Inside the wheel carriage of a floor robot, an upright shaft drives a level axle at the same speed, about 126 rpm, and a matching pair of these gears turns the corner. Both shafts are 3 mm steel, knurled to 3.1 mm, and their axes cross at a right angle; from that crossing point, the axle has a collar ending 6.0 mm out that sets the gear's inner face, a bearing wall stands 11.6 mm out, and the carriage's floor is 9.4 mm below. The motor can stall with 0.1 N m on the pair, grease is put in once, some lint gets in, and two per robot make 200,000 a year.

A 1:1 ratio at a right angle lets one moulding serve on both shafts, so a single tool makes the pair. Greased acetal can run against itself at this low speed.

I choose 16 teeth at module 1. On a 45 degree cone they act like 16 x √2 = 22.6 teeth of a spur gear, which is above the 17 where undercut begins. The teeth work at a mean radius of about 7 mm, so a stall loads them with 100 / 7 = 14 N. With a face of 3 mm that gives about 14 / (3 x 0.88 x 0.33) = 16 MPa. They run back into a full disc, which supports their outer ends.

The disc is 8.3 mm in radius and clears the carriage's floor by 1.1 mm. A short hub ends 11.5 mm out, so the gear can back out of mesh by only 0.1 mm.

The bore is 2.94 mm for a press fit, with a lead-in at each end. A ring-shaped hollow in the back evens out the wall thickness.

The part in CadQuery (millimetres):

```python
"""Bevel gear. A mitre gear with its apex at the origin; the teeth run back into a full disc."""

import math
import cadquery as cq

LEAD_IN = 0.3
MODULE = 0.5
BACKLASH = 0.1
PRESSURE_ANGLE = 20.0
PRESS = 0.06
SHAFT_D = 3.0
BEVEL_MODULE, BEVEL_TEETH, BEVEL_FRONT, BEVEL_BACK, BEVEL_HUB_END, BEVEL_R, HUB_D = 1.0, 16, 6.0, 10.8, 11.5, 8.3, 6.4


def polar(r, degrees):
    return r * math.cos(math.radians(degrees)), r * math.sin(math.radians(degrees))


def turned(*points):
    """A half section through the axis, as (radius, height) corners, revolved about it."""
    return cq.Workplane("XZ").polyline(points).close().revolve(360, (0, 0, 0), (0, 1, 0))


def flank(module, teeth, shift):
    """Radius and half angle of an involute tooth at its root, at the start and middle of its flank, and at its tip."""
    pitch, angle = module * teeth / 2, math.radians(PRESSURE_ANGLE)
    base, root, tip = pitch * math.cos(angle), pitch + module * (shift - 1.25), pitch + module * (shift + 1)
    involute = lambda r: math.tan(math.acos(base / r)) - math.acos(base / r)
    thickness = module * (math.pi / 2 + 2 * shift * math.tan(angle)) - BACKLASH * module / MODULE / 2
    half = lambda r: thickness / (2 * pitch) + involute(pitch) - involute(r)
    start = max(base, root + 0.3 * module)
    foot = (half(start) * start + 0.12 * module) / root
    return [(root, foot), *[(r, half(r)) for r in (start, (start + tip) / 2, tip)]]


cone = BEVEL_MODULE * BEVEL_TEETH / math.sqrt(2)
virtual = BEVEL_TEETH * math.sqrt(2)
points = [(r, math.pi / virtual - half) for r, half in flank(BEVEL_MODULE, virtual, 0)]


def section(size):
    """The outline of a tooth gap on the back cone, scaled about the apex."""
    back = cq.Plane((0, 0, cone * math.sqrt(2) * size), (1, 0, -1), (1, 0, 1))
    gap = lambda i, side: polar(points[i][0] * size, side * math.degrees(points[i][1]))
    beyond = lambda side: (gap(3, side)[0] + size, gap(3, side)[1])
    return (
        cq.Workplane(back)
        .moveTo(*gap(0, -1))
        .lineTo(*gap(1, -1))
        .threePointArc(gap(2, -1), gap(3, -1))
        .lineTo(*beyond(-1))
        .lineTo(*beyond(1))
        .lineTo(*gap(3, 1))
        .threePointArc(gap(2, 1), gap(1, 1))
        .lineTo(*gap(0, 1))
        .close()
        .val()
    )


tip = math.tan(math.pi / 4 + math.atan((BEVEL_MODULE - 0.05) / cone))
tooth_gap = cq.Workplane(obj=cq.Solid.makeLoft([section(0.6), section(1.25)], True))

gear = turned(
    (0, BEVEL_FRONT),
    (BEVEL_FRONT * tip, BEVEL_FRONT),
    (BEVEL_R - 0.1, (BEVEL_R - 0.1) / tip),
    (BEVEL_R, BEVEL_BACK),
    (0, BEVEL_BACK),
)
for i in range(BEVEL_TEETH):
    gear = gear.cut(tooth_gap.rotate((0, 0, 0), (0, 0, 1), i * 360 / BEVEL_TEETH))

hub = cq.Workplane("XY", origin=(0, 0, BEVEL_BACK)).circle((HUB_D - 1) / 2).extrude(BEVEL_HUB_END - BEVEL_BACK)
recess = turned(
    (HUB_D / 2 - 0.5, BEVEL_BACK),
    (HUB_D / 2 - 0.4, BEVEL_FRONT + 1.6),
    (4.0, BEVEL_FRONT + 1.6),
    (BEVEL_R - 1.6, BEVEL_BACK),
)

# Shaft hole with a chamfer at each mouth
bore_r = (SHAFT_D - PRESS) / 2
bore = turned(
    (0, BEVEL_FRONT),
    (bore_r + LEAD_IN, BEVEL_FRONT),
    (bore_r, BEVEL_FRONT + LEAD_IN),
    (bore_r, BEVEL_HUB_END - LEAD_IN),
    (bore_r + LEAD_IN, BEVEL_HUB_END),
    (0, BEVEL_HUB_END),
)

result = gear.union(hub).cut(recess).cut(bore)
```
